Under each exhaust of a car's powertrain module stands a small welded stand, and this part is its top, on which the 76 mm pipe lies. Measured from the pipe's axis and the stand's middle, two ribs 8 mm thick cross under the pipe 37 mm before and behind the middle, from 14 mm on one side to 28 mm on the other. Two 8 mm uprights join them there and reach 36 mm out and 58 mm fore and aft. An 8 mm end stop for the pipe stands on top, 48 to 56 mm behind the middle. A pipe flange ends 69 mm ahead of it. The load is 725 N, and 80 are used a year.

The saddle joins four steel plates below and one above, so it is a flat S355 blank, laser-cut and welded, with two bars of the same steel on top. Its length of 122 mm covers the uprights, which reach 58 mm each way, and leaves 3 mm for a weld. Its front edge lies at 61 mm, 8 mm clear of the pipe's flange. At 80 mm wide it covers the uprights' outer faces at 36 mm with 4 mm to spare, and is a little wider than the pipe.

The pipe's weight falls between two ribs with 66 mm clear between them. Taken at mid-span, 725 N bends the plate with 12 N m, which in the 8 mm plate alone is 14 MPa. The 8 mm plate also matches the ribs, so its welds to the rest of the stand join equal thicknesses.

On a flat top alone, nothing beside the round pipe would keep it from rolling or sliding off sideways while the stand travels with the module. So two bars 10 mm square and 100 mm long are welded along the top, with their inner faces 27 mm to each side of the pipe's axis. They end 3 mm ahead of the end stop, and their outer faces at 37 mm leave 3 mm of plate for a weld. At the bars' top the pipe reaches 25.7 mm out, so it still lies on the plate, with 1.3 mm free on each side. Its axis lies 28 mm above the bars' top, so to climb over one it needs a side push of 25.7/28 of its load, or 665 N.

The part in CadQuery (millimetres):

```python
"""Stand saddle."""

import cadquery as cq

STAND_T = 8
SADDLE_L = 122
SADDLE_W = 80
BAR = 10  # two square bars keep the pipe from rolling off sideways
BAR_X0, BAR_X1 = -55, 45  # the end stop stands at 48
BAR_Y = 27  # from the pipe's axis to a bar's inner face

result = (
    cq.Workplane("XY")
    .rect(SADDLE_L, SADDLE_W)
    .extrude(STAND_T)
    .edges("|Z")
    .fillet(4)
)

bars = (
    cq.Workplane("XY", origin=((BAR_X0 + BAR_X1) / 2, 0, STAND_T))
    .pushPoints([(0, s * (BAR_Y + BAR / 2)) for s in (-1, 1)])
    .rect(BAR_X1 - BAR_X0, BAR)
    .extrude(BAR)
)

result = result.union(bars)
```
